- One of two members that cross the welded deck of a motion platform and pass the legs' push into the frame.
- Datum: the member's mid-length. It fits between two side tubes whose facing sides are 1,101.1 mm apart.
- The side tubes are 44.45 mm square. Top and underside must be flush with them.
- Lengthwise tubes of the same section butt against its vertical faces at the middle and 400 mm to each side.
- A 200 mm wide seat plate is welded under the middle of one member. The other carries two seats, centred 409 mm to each side. One drawing must serve both.
- Worst load: 2,250 N upward at a seat, twice the resting share.
- Deck mass should be low. Indoor use, painted after welding.
- 120 a year.

The middle seat is the hard case. Taking this member alone as a beam on its ends, the moment is 2,250 × (1,101 / 4 − 200 / 8) = 563 N m.

Flush faces call for the same 44.45 mm square tube as the sides. In S235 with a 2 mm wall the stress is about 130 MPa at mid-length, against a yield of 235 MPa, and the lengthwise tubes will take some of the load. The piece weighs just under 3 kg.

It is sawn square to 1,101.1 mm, so it drops between the sides without mitres or notches. The upper and lower end edges have a 0.5 mm chamfer.

Welding closes both ends, so a 4 mm hole in the underside lets the hot air out. It sits at mid-length, where one member's seat covers it later, so the ends are welded first.

The part in OpenSCAD (millimetres):

```openscad
// Cross rail.

$fn = 96;

CUT_EDGE = 0.5;  // chamfer on the frames' cut edges, for hands, cables and the powder coat
DECK_W = 1190;
TUBE = 44.45;
TUBE_WALL = 2;
TUBE_CORNER = 3;
VENT = 4;  // under each tube
CROSS_RAIL = DECK_W - 2 * TUBE;
eps = 0.01;

module rounded_square(size, r) {
    offset(r = r) square(size - 2 * r, center = true);
}

module tube_section() {
    difference() {
        rounded_square(TUBE, TUBE_CORNER);
        rounded_square(TUBE - 2 * TUBE_WALL, TUBE_CORNER - TUBE_WALL);
    }
}

// side view, with its four corners chamfered
module outline(length) {
    hull() {
        square([length - 2 * CUT_EDGE, TUBE], center = true);
        square([length, TUBE - 2 * CUT_EDGE], center = true);
    }
}

module cross_rail(length) {
    difference() {
        intersection() {
            rotate([90, 0, 90])
                linear_extrude(length, center = true) tube_section();
            // the next tube leaves free a square end's upper and lower edge
            rotate([90, 0, 0])
                linear_extrude(2 * TUBE, center = true) outline(length);
        }
        translate([0, 0, -TUBE / 2 - eps])
            cylinder(d = VENT, h = TUBE_WALL + 2 * eps);
    }
}

cross_rail(CROSS_RAIL);
```
